- Flat side of a bench robot's frame; it ties the cross members to the gantry beam and lets the user see the deck.
- Heights are from the bench, depths from the machine's middle.
- A 38 mm wide band is welded behind its edge: 590 mm deep, from 46 to 706 mm high, outer corners of radius 30.
- Cross members end against it with M8 threads at ±275, heights 66 and 686.
- The gantry beam lies inside it, with M5 threads at ±276, heights 588 and 601, and M3 threads at ±267, height 497.
- Cable saddles need M3 screws at ±267, height 648.
- The deck's top is at 94; a pane will fill the window.
- Load: up to 260 N upward through the beam.
- The machine runs on mains. The plate is earthed through its band, and the screws of the cross members and beam carry the earth on to them, so these screws need bare metal under their heads.
- Indoors, wiped with ethanol. 300 a year.

This plate carries little and mostly has to hold hole positions, so I laser-cut it from 2 mm DC01, weld it to its band and powder coat it. The seats of the M8 corner screws and of the beam's M5 and M3 screws are masked bare, because paint there could cut the cross members and beam off from earth. The outline copies the band, 590 x 660 mm with 30 mm corners.

The window is 498 x 561 mm. Its lower edge is at 92 mm, just under the deck's surface, so the view starts at the foot of the ware. It leaves posts 46 mm wide, enough for the beam's bolts to sit 19 mm from the outer edge and 27 mm from the window. It also takes the plate from 6.1 kg down to about 1.7 kg.

With the load near one end of the beam, the two M5 bolts there take most of the 260 N. Even 130 N each is nothing for 2 mm steel. Holes are plain clearance: 9 mm for the M8 corner screws, 5.5 mm for M5 and 3.4 mm for M3. All are cut in the same set-up as the outline, so beam and cross members line up without jigs.

CAD program (build123d, mm):

```python
"""Side plate."""

from build123d import *

HANGING = (Align.CENTER, Align.CENTER, Align.MAX)
CUT = Mode.SUBTRACT
CLEAR = {2.5: 2.9, 3: 3.4, 4: 4.5, 5: 5.5, 8: 9}


def grid(xs, ys):
    return [(x, y) for x in xs for y in ys]


def pair(half, middle=0):
    return middle - half, middle + half


FACE = 295
BOTTOM = 46
TOP = 706
CORNER = 30
SHEET = 2
MEMBER_IN, PORT = SHEET + 1, 17  # the cross members lie 1 clear of the coated bands; their screw port, from their outer faces
MEMBER_Y, SILL_Z, HEADER_Z = MEMBER_IN - FACE, BOTTOM + MEMBER_IN, TOP - MEMBER_IN
CORNER_HOLES = grid(pair(-MEMBER_Y - PORT), (SILL_Z + PORT, HEADER_Z - PORT))
WINDOW = 249
WINDOW_Z = (92, 653)
BEAM_BOLTS, BEAM_SCREWS, SADDLE_SCREWS = grid(pair(276), (588, 601)), grid(pair(267), [497]), grid(pair(267), [648])


def above(z, points):
    return [Pos(x, y, z) for x, y in points]


def panel(xs, ys, radius=0, mode=Mode.ADD):
    size = abs(xs[1] - xs[0]), abs(ys[1] - ys[0])
    with Locations((sum(xs) / 2, sum(ys) / 2)):
        return RectangleRounded(*size, radius, mode=mode) if radius else Rectangle(*size, mode=mode)


def drill(places, d, depth):
    with Locations(*places):
        Cylinder(d / 2, depth, align=HANGING, mode=CUT)


with BuildPart() as plate:
    with BuildSketch():
        panel(pair(FACE), (BOTTOM, TOP), CORNER)
        panel(pair(WINDOW), WINDOW_Z, 7, CUT)
    extrude(amount=SHEET)
    for m, points in (8, CORNER_HOLES), (5, BEAM_BOLTS), (3, BEAM_SCREWS + SADDLE_SCREWS):
        drill(above(SHEET, points), CLEAR[m], SHEET)

result = plate.part
```
